The rolling forearm of a robot carries the wrist and lets a drive shaft pass through. Distances run back from the wrist joint, in mm.

- Wrist: face 112 × 108; four M6 threads at (±43, ±41), two 6 mm dowels at (±36, 26). Two screws with Ø20 washers reach 2.4 past the joint at (±28, −17.5).
- Fixed housing, starting at 150: seal on Ø90 at 152–164; angular contact bearings 80 × 100 × 10 at 166–176 and 50 × 80 × 16 at 250–266, the second against a 0.5 shim that sets the preload; M45 × 1.5 nut at 286–297.
- Drive wheel: bore 45, key 8, at 266–286.
- Zeroing: the housing has a 3 mm notch underneath, at its front end; a gauge blade enters it and a like notch in the part.
- Shaft: bearings Ø32 × 7 at 11–18 and 281–288; seals Ø28 × 4 at 20–24 and 272–276.
- Load: 1.1 kN across, 130 beyond the joint; 80 N m of twist.
- Hosed down. 1,000 a year.

The part is a tube with a flange, 298 mm long. In ductile iron it is stiff, and bearings, wheel and seal can sit straight on it. It is sand cast lying round one core, which hollows the middle.

All outer seats are turned in one chucking, so they run true. They step up from the M45 thread over 45, 50 and 80 to 90 mm, and everything slides on from the rear. The highest bending stress is beside the front bearing, at 58 mm outside and 40 inside: 275 N m / 14,800 mm³ = 19 MPa. Stiffness, not strength, sets the size.

In front of the housing the body narrows to about 94 mm with an 8 mm wall, then widens to the wrist's outline. Four milled notches leave a 10 mm flange, through which the wrist screws go in from behind. Two recesses, 22 mm wide and 4 mm deep, clear the screws and their washers. The second dowel sits in a slot.

The part in CadQuery (millimetres):

```python
"""Forearm. x runs forward along its axis, y across and z up; the wrist joint is at x = 470, so a distance back from the joint is 470 - x."""

import math
import cadquery as cq

FOREARM = 600
STOCK = 2.5  # on cast faces that are machined
DRAFT = 1.5
LEAD_IN = 0.5
PRESS = 0.03
SEAT = 0.01
NOTCH_W = 3  # each axis is at zero when one gauge blade enters the notches of both its links
SHIM = 0.5
DOWEL_DEPTH = 9
CLEAR = {3: 3.4, 4: 4.5, 5: 5.5, 6: 6.6, 8: 9, 10: 11, 16: 18.5}
END_WASHERS = {3: (3.2, 12, 1), 5: (5.3, 20, 1.5), 8: (9, 28, 3)}


def polar(radius, degrees):
    return radius * math.cos(math.radians(degrees)), radius * math.sin(math.radians(degrees))


NOSE_X = 150
NOSE_END = 320
WRIST_FACE = -130
ROLL_WHEEL_BORE, ROLL_WHEEL_KEY = 45, 8
TUBE_REAR = 172
ROLL_WHEEL_X = 184
SHAFT_BEARINGS_X = (182, 452)
SHAFT_SEALS_X = (198, 446)
SEALS = {160: (180, 8), 110: (130, 8), 90: (110, 12), 80: (90, 5), 75: (85, 5), 60: (80, 8), 45: (65, 8), 22: (28, 4), 20: (26, 4), 10: (16, 4)}  # shaft: outside, width
TUBE_D = 22
SHAFT_WAY = 25
JOINT_X = FOREARM + WRIST_FACE
FOREARM_ROWS = [(NOSE_END, 59, 59, 2), (365, 52, 52, 2), (410, 47, 47, 2), (432, 49, 48, 2.6), (455, 56, 54, 5), (JOINT_X + 4, 56, 54, 5.5)]  # x, half width, half height, n
WRIST_SCREWS, WRIST_DOWELS = [(y, z) for y in (-43, 43) for z in (-41, 41)], [(36, 26), (-36, 26)]  # dowels
B6804_WIDTH, B6804_SEAT = 7, 32 - SEAT
LOCK_NUT = (ROLL_WHEEL_BORE, 65, 11)  # KMK 9: thread, outside, width
FOREARM_JOURNALS = [(LOCK_NUT[0], TUBE_REAR, 189), (ROLL_WHEEL_BORE + 2 * PRESS, 189, 204.5), (50 + SEAT, 204.5, 220 + SHIM), (58, 220 + SHIM, 284), (80 + 2 * SEAT, 284, 304), (90, 304, NOSE_END + 2)]
ROLL_KEY = (ROLL_WHEEL_KEY, 18)
WRIST_GEAR_MODULE, WRIST_GEAR_TEETH = 1, 33
PINION_Y, PINION_Z = polar(WRIST_GEAR_MODULE * WRIST_GEAR_TEETH, -32)  # place of one of the two screws with washers; the other mirrors it
PINIONS = [(PINION_Y, PINION_Z), (-PINION_Y, PINION_Z)]


def cross_section(x, half, height, power):
    """The outline across X at x, from its half width and half height. power: 2 an ellipse, 3 full, 6 nearly square. Both halves lean in from the middle by the draft."""
    edges = []
    lean = math.tan(math.radians(DRAFT)) * height
    for high in (height, -height):
        turns = [k * math.pi / 400 for k in range(401)]
        rise = [abs(math.sin(t)) ** (2 / power) if 0 < k < 400 else 0 for k, t in enumerate(turns)]
        fine = [cq.Vector(x, (half - lean * r) * math.copysign(abs(math.cos(t)) ** (2 / power), math.cos(t)), high * r) for t, r in zip(turns, rise)]
        run = [0]
        for a, b in zip(fine, fine[1:]):
            run.append(run[-1] + (b - a).Length)
        points = [fine[0]]
        for k in range(1, 12):
            s = run[-1] * k / 12
            i = sum(length <= s for length in run) - 1
            points.append(fine[i] + (fine[i + 1] - fine[i]) * ((s - run[i]) / (run[i + 1] - run[i])))
        points.append(fine[-1])
        ways = [cq.Vector(0, -lean, way * high).normalized() * (run[-1] / 12) for way in (1, -1)]
        edges.append(cq.Edge.makeSpline(points, tangents=ways, parameters=list(range(13)), scale=False))
    return cq.Wire.assembleEdges(edges)


def even(rows):
    """Rows at even steps, on curves that pass through the given ones and never overshoot them: a loft through uneven sections bulges."""
    steps = [math.hypot(b[0] - a[0], max(abs(v - u) for u, v in zip(a[1:3], b[1:3]))) for a, b in zip(rows, rows[1:])]
    rates = [[(v - u) / h for u, v in zip(a, b)] for a, b, h in zip(rows, rows[1:], steps)]
    slopes = [rates[0], *([2 * p * q / (p + q) if p * q > 0 else 0 for p, q in zip(a, b)] for a, b in zip(rates, rates[1:])), rates[-1]]
    out, count = [], 14
    for i in range(count):
        s, k = i * sum(steps) / (count - 1), 0
        while k < len(steps) - 1 and s > steps[k]:
            s, k = s - steps[k], k + 1
        t, h = s / steps[k], steps[k]
        out.append([(1 + 2 * t) * (1 - t) ** 2 * a + t * (1 - t) ** 2 * h * p + t * t * (3 - 2 * t) * b + t * t * (t - 1) * h * q for a, b, p, q in zip(rows[k], rows[k + 1], slopes[k], slopes[k + 1])])
    return out


def body(rows):
    """A smooth solid through the rows."""
    return cq.Workplane(obj=cq.Solid.makeLoft([cross_section(*row) for row in even(rows)]))


def turned(points, origin=(0, 0, 0)):
    """The solid of (radius, x) points revolved about the line along x through the origin."""
    return cq.Workplane("XY", origin=origin).polyline([(x, r) for r, x in points]).close().revolve(360, (0, 0, 0), (1, 0, 0))


def flank(steps, inside=False):
    """(radius, height) along turned steps, with a lead-in on every outer corner."""
    way, points = -1 if inside else 1, []
    for k, (d, z0, z1) in enumerate(steps):
        for z, other, inward in ((z0, k - 1, 1), (z1, k + 1, -1)):
            drop = 2 * LEAD_IN
            if 0 <= other < len(steps):
                drop = way * (d - steps[other][0]) / 2
            corner = [(d / 2 - way * LEAD_IN, z), (d / 2, z + inward * LEAD_IN)] if drop >= 1.5 * LEAD_IN else [(d / 2, z)]
            points += corner[::inward]
    return points


FOREARM_GROOVE = (42.7, ROLL_WHEEL_X - 2.5, 3)  # relief of the nut's thread: diameter, from, width
ROLL_KEY_X = ROLL_WHEEL_X + 10.5
NOTCH_Z = 35
REAR_SHOULDER_X, CORE_NECK = SHAFT_BEARINGS_X[0] + B6804_WIDTH, SEALS[TUBE_D][0] - 2 * STOCK
REAR_BORE = [(B6804_SEAT, TUBE_REAR, REAR_SHOULDER_X), (SEALS[TUBE_D][0], REAR_SHOULDER_X, SHAFT_SEALS_X[0]), (SHAFT_WAY, SHAFT_SEALS_X[0], SHAFT_SEALS_X[0] + 7)]


def forearm_skin():
    steps = [(d / 2 + STOCK, x) for d, x0, x1 in FOREARM_JOURNALS for x in (x0 - STOCK, x1 - 2 * STOCK)]
    nose = turned([(0, steps[0][1] - 1), *steps, (58, NOSE_END), (50, NOSE_END + 5), (0, NOSE_END + 5)])
    return body(FOREARM_ROWS).union(nose)


def forearm_room():
    neck, (rear, front) = CORE_NECK / 2, SHAFT_SEALS_X
    wall = [(neck, TUBE_REAR - 10), (neck, rear + 2), (13.5, rear + 6), (13.5, 216), (20, 230), (20, 288), (31, 300), (41, 335), (39, 410), (39, front - 10), (neck, front - 4), (neck, JOINT_X + 10)]
    return turned([(0, wall[0][1]), *wall, (0, wall[-1][1])])


def front_bore():
    """Front shaft bearing, front shaft seal and shaft way."""
    seat, seal, way = B6804_SEAT / 2, SEALS[TUBE_D][0] / 2, SHAFT_WAY / 2
    bearing_x, seal_x = SHAFT_BEARINGS_X[1], SHAFT_SEALS_X[1]
    return turned([
        (0, seal_x - 7), (way, seal_x - 7), (way, seal_x),
        (seal, seal_x), (seal, bearing_x - LEAD_IN), (seal + LEAD_IN, bearing_x),
        (seat, bearing_x), (seat, JOINT_X - LEAD_IN), (seat + LEAD_IN, JOINT_X),
        (seat + LEAD_IN, JOINT_X + 1), (0, JOINT_X + 1)])


def reamed_hole(d, depth, y, z):
    """A dowel's hole in the joint face, with a lead-in and its deeper drill."""
    r = d / 2
    side = [(r + 0.3, STOCK), (r + 0.3, 0), (r, -0.3), (r, -depth), (r - 0.1, -depth), (r - 0.1, -depth - 1), (0, -depth - 1 - (r - 0.1) * math.tan(math.radians(20)))]
    return turned([(0, STOCK), *side], (JOINT_X, y, z))


d, start, width = FOREARM_GROOVE
journals = flank(FOREARM_JOURNALS + [(130, NOSE_END + 2, NOSE_END + 3)])[:-4]
joint = cq.Workplane("YZ", origin=(JOINT_X, 0, 0))

forearm = (
    forearm_skin()
    .cut(forearm_room())
    .cut(turned([(0, NOSE_X), (0, TUBE_REAR), *journals, (64, NOSE_END + 2), (64, NOSE_X)]))
    .cut(turned([(d / 2, start), (25, start), (25, start + width), (d / 2, start + width)]))
    .cut(turned([(0, TUBE_REAR), *flank(REAR_BORE, inside=True), (0, REAR_BORE[-1][2])]))
    .cut(joint.rect(150, 150).extrude(20))
)

# roll key seat
key_seat = cq.Workplane("XY", origin=(ROLL_KEY_X, 0, (ROLL_WHEEL_BORE - ROLL_KEY[0]) / 2)).slot2D(ROLL_KEY[1], ROLL_KEY[0]).extrude(2 * STOCK)
forearm = forearm.cut(key_seat)

# The second dowel stands in a slot that points at the first.
dowel_slot_w = 6 + 2 * 0.01
forearm = forearm.cut(joint.center(*WRIST_DOWELS[1]).slot2D(dowel_slot_w + 2, dowel_slot_w).extrude(-DOWEL_DEPTH))

# notches for the wrist screws
screw_notches = (
    cq.Workplane("XY", origin=(JOINT_X - 32, 0, NOTCH_Z))
    .pushPoints([(0, -50), (0, 50)])
    .rect(44, 32)
    .extrude(22)
    .edges("|Z")
    .fillet(3.2)
    .mirror("XY", union=True)
)
forearm = forearm.cut(screw_notches)

forearm = (
    forearm.cut(front_bore())
    # wrist screws
    .cut(joint.pushPoints(WRIST_SCREWS).circle(CLEAR[6] / 2).extrude(-12))
    # wrist dowel
    .cut(reamed_hole(6, DOWEL_DEPTH, *WRIST_DOWELS[0]))
    # zero notch
    .cut(cq.Workplane("XY", origin=(NOSE_END + 1 + 14 / 2, 0, -58.5 - STOCK)).slot2D(14 + NOTCH_W, NOTCH_W).extrude(3 + STOCK))
    # room for the pinions' end screws and washers
    .cut(joint.pushPoints(PINIONS).circle((END_WASHERS[5][1] + 2) / 2).extrude(-4))
)

result = forearm
```
